Two thin side plates form a drone's landing leg. They need tying together 135 mm below the arm, so that neither can buckle outward or inward when the leg takes a 300 N landing.

At that point the plates have flat seats facing each other, 22.5 mm apart and square to the line between them. Each seat is a round recess 5.4 mm across. An M2.5 x 6 mm button screw comes through each plate, which is 1.9 mm thick under the head. Thread lock is used. The tie must not add noticeable weight, and it lives outdoors. Yearly need: 4,500.

The seats fix the length at 22.5 mm. I choose 5 mm round 6061 bar, which drops into the 5.4 mm recesses with 0.2 mm all round and needs no turning on its outside. The shop only faces, chamfers, drills and taps it, then anodises it black.

A screw reaches 6 - 1.9 = 4.1 mm into the spacer, over one and a half times its diameter. I tap each end 5.5 mm deep, so that the screw can't run out of thread before its head seats. The 2.05 mm tapping hole runs right through, which also takes out a little mass. Around the thread 1.25 mm of wall remains. Chamfers of 0.3 mm at the ends keep burrs off the seats.

CAD program (OpenSCAD, mm):

```openscad
// Calf spacer.

$fn = 96;

M25_HOLE = 2.9;
CLAMP_H = 15;
TURNED_EDGE = 0.3;
LEG_TAPER = 0.03;                 // each side plate leans in by this much a millimetre
CALF_Z = -135;
SPACER_SEAT = 0.3;
SPACER_D = 5;
SPACER_THREAD = 2.5;
SPACER_CORE = 2.05;
SPACER_TAP = 5.5;
eps = 0.01;

function spacer_length(z) = round(10 * 2 * (CLAMP_H + z * LEG_TAPER + SPACER_SEAT)) / 10;

// Short spacers are tapped through.
function tapped_depth(length) = length < 2 * SPACER_TAP + 2 ? length / 2 : SPACER_TAP;

length = spacer_length(CALF_Z);

module rod() {
    hull() {
        cylinder(d = SPACER_D - 2 * TURNED_EDGE, h = length);
        translate([0, 0, TURNED_EDGE])
            cylinder(d = SPACER_D, h = length - 2 * TURNED_EDGE);
    }
}

// Thread with a 90 degree countersink, going down from z = 0
module tapped_hole(depth) {
    translate([0, 0, -depth])
        cylinder(d = SPACER_THREAD, h = depth + eps);
    translate([0, 0, -M25_HOLE / 2])
        cylinder(r1 = 0, r2 = M25_HOLE / 2 + eps, h = M25_HOLE / 2 + eps);
}

difference() {
    rod();
    translate([0, 0, -eps])
        cylinder(d = SPACER_CORE, h = length + 2 * eps);
    translate([0, 0, length])
        tapped_hole(tapped_depth(length));
    mirror([0, 0, 1])
        tapped_hole(tapped_depth(length));
}
```
